- Job: keep rain out between a robot's metal tub and the plastic shell that lies on it, round the rear opening.
- Datum: the line where the roof starts to slope down, on the centre plane; x runs to the tail, y across.
- Tub side: flanges, flat from y = 102 to 122 on both sides; a cross rail, flat from x = 0 to 28; at the tail only the top edge of a 2 mm wall, from x = 298 to 300.
- Shell side: a flat underside with an opening from x = 32 to 290 and y = ±98, corner radius 10.5.
- Gap: 2 mm nominal. A metal lid stands 6 mm above the tub on sleeves of 8 mm diameter, at x = 26, 90, 154, 218 and 282, y = ±111, and at x = 20, y = ±37. They pass freely through 10 mm holes in the shell, which is 2 mm thick and floats between this seal and a like one, 3 mm thick when free, under the lid.
- A second seal continues from x = 0 down the slope.
- The shell comes off for service. Rain and hose water, -10 to 40 °C.
- 40 a year.

The sleeves fix the lid, not the shell: they leave 6 - 2 = 4 mm for the two seals together. I take 3 mm closed-cell EPDM foam, and the seal under the lid must be of the same foam, so that along the flanges each is squeezed to about 2 mm, by a third. It is cut flat by laser, which needs no tool, and has an adhesive face, so it stays on the shell when that is lifted.

The frame is 244 mm wide, out to the flanges' edges. Its side strips are 22 mm wide, which leaves 7 mm of foam on each side of a sleeve's hole. Across the robot, the window is 2 mm wider per side than the shell's opening, so no foam shows there.

At the tail the strip is 11 mm wide, from x = 290 to 301. The wall's edge presses into it with 8 mm of foam inside and 1 mm outside, so the shell must sit true there. The front edge runs 0.2 mm past the datum, so that it presses on the next seal and leaves no slit.

CAD program (FreeCAD, mm):

```python
"""Rear rim gasket."""

import math
import FreeCAD as App
import Part
from FreeCAD import Vector

TUB_BACK = 240
TUB_HALF = 100
TUB_FLANGE = 22
LID_SCREW_Y = 111
GASKET_T = 3
CREASE_X = -60
DECK_OPENING = (-28, 230)
OPENING_HALF = 98
OPENING_R = 10.5
SLEEVE_D = 8
DECK_SCREW_X = [-34 + 64 * k for k in range(5)]
CROSS_SCREW_Y, DECK_CROSS_X = 37, -40  # screws in the lids' cross edges, which squeeze the gaskets there
SIGNS = (-1, 1)


def shifted(points, by):
    return [(x + by[0], y + by[1]) for x, y in points]


def outline(points, height):
    """A polygon; a third number at a corner is its radius."""
    corners = [Vector(p[0], p[1], 0) for p in points]
    solid = Part.Face(Part.makePolygon(corners + corners[:1])).extrude(Vector(0, 0, height))
    for x, y, radius in [p for p in points if len(p) == 3]:
        middle = Vector(x, y, height / 2)
        solid = solid.makeFillet(radius, [e for e in solid.Edges if (e.CenterOfMass - middle).Length < 1e-4])
    return solid


def panel(x_range, half, radius, height):
    x0, x1 = x_range
    return outline([(x0, -half, radius), (x1, -half, radius), (x1, half, radius), (x0, half, radius)], height)


def holes(points, d, height):
    """Holes right through."""
    return [Part.makeCylinder(d / 2, height + 2, Vector(x, y, -1)) for x, y in points]


DECK_SCREWS = [(x, s * LID_SCREW_Y) for x in DECK_SCREW_X for s in SIGNS]
DECK_RAIL_SCREWS = [(DECK_CROSS_X, s * CROSS_SCREW_Y) for s in SIGNS]
DECK_HOLES = DECK_SCREWS + DECK_RAIL_SCREWS


def rim_gasket(end, opening, screws):
    """One half of the seal under the shell: a frame round one opening, on the tub's rim and the roof rail, from the crease to its end."""
    out, butt = TUB_HALF + TUB_FLANGE, -math.copysign(0.2, end)  # the halves press on each other
    gasket = outline([(butt, out), (end, out, 4), (end, -out, 4), (butt, -out)], GASKET_T)
    gasket = gasket.cut(panel([x - CREASE_X for x in opening], OPENING_HALF + 2, OPENING_R, GASKET_T))
    return gasket.cut(holes(screws, SLEEVE_D, GASKET_T))


result = rim_gasket(TUB_BACK + 1 - CREASE_X, DECK_OPENING, shifted(DECK_HOLES, (-CREASE_X, 0)))
Part.show(result)
```
